- Closes the foot of a switchboard's front and lets cooling air in; another at the head lets it out. The section loses about 350 W in a 40 °C room.
- IP20: a 12.5 mm ball must not pass.
- Datum: the front's centreline, the skin plane and the floor (for the upper panel, the frame's top).
- Room: between posts at ±442 mm, from 0 to 191.5 mm high, where the next cover begins. The posts' recessed flanges lie 21 mm behind the skin.
- Fixing points: M6 threads at ±430, heights 63.5 and 158.75, with bearing faces 1.5 mm behind the skin. The screws also earth the panel.
- A frame channel stands behind the panel up to 57 mm high and blocks air there.
- It carries no load but a hand's push, and comes off only with a tool.
- 2,000 a year; a hardened press die pays from 5,000.

Air needs many small openings, because IP20 limits each one. I use 11 mm square holes, which stop a 12.5 mm ball, at 15.875 mm pitch. Three fields of 12 x 8 give 288 holes and 288 x 121 = 34,800 mm². If all 350 W left in air warmed by 15 K, the flow would be 350 / (1.1 x 1,005 x 15) = 0.021 m³/s, or 0.6 m/s in the holes. That is an estimate to be tested.

The fields sit 18.5 mm above the panel's middle, so only the lowest 4 mm of the bottom row faces the channel.

The sheet is 1.5 mm DC01, which brings its face flush on the fixing points. Four flanges make it a pan 20.5 mm deep, stiff round its edge and 0.5 mm clear of the posts. A laser cuts the holes and the outline; at 2,000 a year a die of its own wouldn't pay. The panel is then folded and powder-coated, but masked under the screws' heads, because it is earthed through them. Turned end for end, it also fits the head.

The model, in CadQuery:

```python
"""Vent panel, as it stands at the foot. The origin is the middle of its face, 95.5 mm above the floor; y points up and z out of the front."""

import cadquery as cq

WIDTH = 965
STEP = 31.75  # the switchboard's 1.25 in grid
COVER_T, COVER_R = 1.5, 1.2
CLEAR = 7
RECESS = 21  # from the skin to the posts' recessed flanges
PAN_DEPTH = RECESS - 0.5  # the panel bears on its fixing points, and its flanges stay just clear of the posts' recessed ones
SEAM = 2  # between a cover and a post
SCREW_EDGE = 10  # from a cover's edge to its screws
POST_FRONT = 40.5
COVER_W = WIDTH - 2 * (POST_FRONT + SEAM)
COVER_SCREW_X = COVER_W / 2 - SCREW_EDGE
VENT_H = 189
VENT_Z = 95.5
VENT_SCREW_Z = (2 * STEP, 5 * STEP)
VENT_HOLE, VENT_PITCH, VENT_COLUMNS, VENT_ROWS, VENT_FIELD_PITCH, VENT_FIELD_Z = 11, STEP / 2, 12, 8, 234, 114

SIDES = (-1, 1)


def trough(plane, width, depth, t, r, length):
    """A bent channel whose back lies on 0, with its legs downward, centred on the plane."""
    x = width / 2
    bend = r + t
    return (
        cq.Workplane(plane)
        .moveTo(-x, -depth)
        .lineTo(-x, -bend)
        .tangentArcPoint((bend - x, 0), relative=False)
        .lineTo(x - bend, 0)
        .tangentArcPoint((x, -bend), relative=False)
        .lineTo(x, -depth)
        .lineTo(x - t, -depth)
        .lineTo(x - t, -bend)
        .tangentArcPoint((x - bend, -t), relative=False)
        .lineTo(bend - x, -t)
        .tangentArcPoint((t - x, -bend), relative=False)
        .lineTo(t - x, -depth)
        .close()
        .extrude(length / 2, both=True)
    )


def pan(width, high, depth=PAN_DEPTH, t=COVER_T, r=COVER_R):
    """A pan with its face on z = 0, four flanges and open, relieved corners."""
    relief = 2 * (r + t) + t
    return trough("XZ", width, depth, t, r, high - relief).union(trough("YZ", high, depth, t, r, width - relief))


def mirrored(xs, ys):
    return [(s * x, y) for s in SIDES for x in xs for y in ys]


def vent_spots():
    return [(field * VENT_FIELD_PITCH + (i - (VENT_COLUMNS - 1) / 2) * VENT_PITCH, VENT_FIELD_Z - VENT_Z + (j - (VENT_ROWS - 1) / 2) * VENT_PITCH)
            for field in (-1, 0, 1) for i in range(VENT_COLUMNS) for j in range(VENT_ROWS)]


panel = (
    pan(COVER_W, VENT_H)
    .copyWorkplane(cq.Workplane("XY"))
    .pushPoints(mirrored([COVER_SCREW_X], [z - VENT_Z for z in VENT_SCREW_Z]))
    .circle(CLEAR / 2)
    .cutThruAll()
    .pushPoints(vent_spots())
    .rect(VENT_HOLE, VENT_HOLE)
    .cutThruAll()
)

result = panel
```
